A vacuum chamber needs its cylindrical side wall: 60 a year, with 1 bar of air outside and vacuum, argon plasma and 150 °C bakes inside.

Heights are from the wall's lower edge.
- Below: a dished end, 450 mm inside and 458 mm outside at its rim, with 25 mm of straight skirt.
- Above: a plate with a 450 mm bore and a 459 mm counterbore, 2 mm deep; 6 mm of plate lies over the wall's end.
- The full bore must run at least 300 mm below the plate's top face.
- Four ports point radially: one at 70 mm on one side; three opposite, at 70, 145 and 220 mm. Each has a 35.8 mm spigot, 4 mm long, behind a flat 40 mm shoulder that must sit square.
- A push on a port puts 24 N·m into the wall. Stress limit: 115 MPa.
- The inside is wiped by hand.

Air pressure asks little of this wall: at 4 mm the hoop stress is 0.1013 × 227 / 4 ≈ 6 MPa. Buckling, which pressure from outside can also cause, would take about 2.6 × 190 000 × (4 / 458)^2.5 ≈ 3.5 MPa even if the wall were as long as it is wide, some 35 times the air's 0.1013 MPa. The push on a port settles the thickness. I estimate 93 MPa beside the port, to be tested; at 3 mm it would be about 165 MPa.

The wall is a strip of 304L, laser cut, rolled to a 450 mm bore and butt welded along one seam, which is polished flush for wiping. A length of 300 mm gives 331 mm of full bore with the plate and skirt, and leaves 58 mm between the top port's shoulder and the plate.

The four 36 mm port holes are cut after rolling, so they stay round. Round each, a 41 mm spot face goes 0.3 mm deep. On the curved wall it leaves two small flats, above and below the hole, and these set the port's shoulder square.

The model, in build123d:

```python
"""Shell."""

from build123d import *

BORE = 450
WALL = 4
SHELL_H = 300
KF_L = 40
PORT_HOLE_D = 36
BOSS_D = 40
SPOT_D, SPOT_DEPTH = BOSS_D + 1, 0.3  # flats above and below the hole that set the boss square
PORT_RISE, PORT_PITCH = 70, 75  # lowest ports' axes over the wall's lower edge, and from axis to axis
ON_BASE = (Align.CENTER, Align.CENTER, Align.MIN)


def port_face(side, row):
    """A KF port's seal face in the shell's frame; its normal points into the chamber."""
    return Plane((side * (BORE / 2 - SPOT_DEPTH + KF_L), 0, PORT_RISE + row * PORT_PITCH), x_dir=(0, 1, 0), z_dir=(-side, 0, 0))


PORTS = {"Gauge port": port_face(1, 0), "Roughing port": port_face(-1, 0), "Vent port": port_face(-1, 1), "Gas port": port_face(-1, 2)}
PORT_HOLES = [face.offset(KF_L - WALL - SPOT_DEPTH) for face in PORTS.values()]

with BuildPart() as shell:  # its lengthwise butt weld is polished flush
    Cylinder(BORE / 2 + WALL, SHELL_H, align=ON_BASE)
    Hole(BORE / 2)
    with Locations(*[-hole for hole in PORT_HOLES]):
        CounterBoreHole(PORT_HOLE_D / 2, SPOT_D / 2, SPOT_DEPTH, depth=2 * WALL)

result = shell.part
```
